Passengers hold a bar in front of a guide robot's head, and some lean on it. This part joins the bar's two arms to the plate that carries the head. The datum is the plate's top, in the upright plane where the arms end.

- Arms: 22 mm thick, almost round ends, centred 69 mm to each side and 42 mm up, each with an M6 thread 20 mm deep.
- The bar lies 122 mm ahead of the datum plane.
- Plate: 10 mm aluminium with four M5 threads, 35 mm behind the plane, 25 and 65 mm to each side.
- Load: 250 N straight down on the bar.
- No play that a hand could feel.
- Indoors; 20 a year.

The lean tips the bracket forward with 250 × 122 = 30.5 N m. An upright leg for the arms and a foot for the plate are all that is needed, so I saw a length of 60 × 60 × 8 mm angle in 6061 and drill it.

The foot points backward. The bracket then tilts on its heel, and the four M5 screws 35 mm behind share 30,500 / 35 = 871 N, or 218 N each.

At 160 mm the angle ends flush with the outsides of both arms. Across this length the corner sees 30,500 / (160 × 64 / 6) = 18 MPa. The arms push only near the ends, but even if half the length works it is 36 MPa.

The upright leg backs each arm's end fully, from 31 to 53 mm. The holes are 6.6 mm for the arms and 5.5 mm for the foot.

The model, in CadQuery:

```python
"""Grip bracket."""

import cadquery as cq

GRIP_Z = 759
GRIP_HALF = 80
GRIP_END_T = 22
NECK_PLATE = 10
HEAD_PLATE_Z = 707
HEAD_TOP = HEAD_PLATE_Z + NECK_PLATE
GRIP_ANGLE = 60
GRIP_ANGLE_T = 8
GRIP_X = GRIP_HALF - GRIP_END_T / 2
SIDES = (1, -1)  # left, right

GRIP_FEET = [(side * apart / 2, 35) for apart in (130, 50) for side in SIDES]
GRIP_SCREWS = [(side * GRIP_X, GRIP_Z - HEAD_TOP) for side in SIDES]


def angle_bar(leg, wall, length):
    """A length of equal angle along x, its heel on the axis."""
    return (
        cq.Workplane("YZ")
        .polyline([(0, 0), (leg, 0), (leg, wall), (wall, wall), (wall, leg), (0, leg)])
        .close()
        .extrude(length / 2, both=True)
    )


def make_grip_bracket():
    feet = cq.Workplane("XY").pushPoints(GRIP_FEET).circle(5.5 / 2).extrude(GRIP_ANGLE_T)
    screws = cq.Workplane("XZ").pushPoints(GRIP_SCREWS).circle(6.6 / 2).extrude(-GRIP_ANGLE_T)
    return angle_bar(GRIP_ANGLE, GRIP_ANGLE_T, 2 * GRIP_HALF).cut(feet).cut(screws)


result = make_grip_bracket()
```
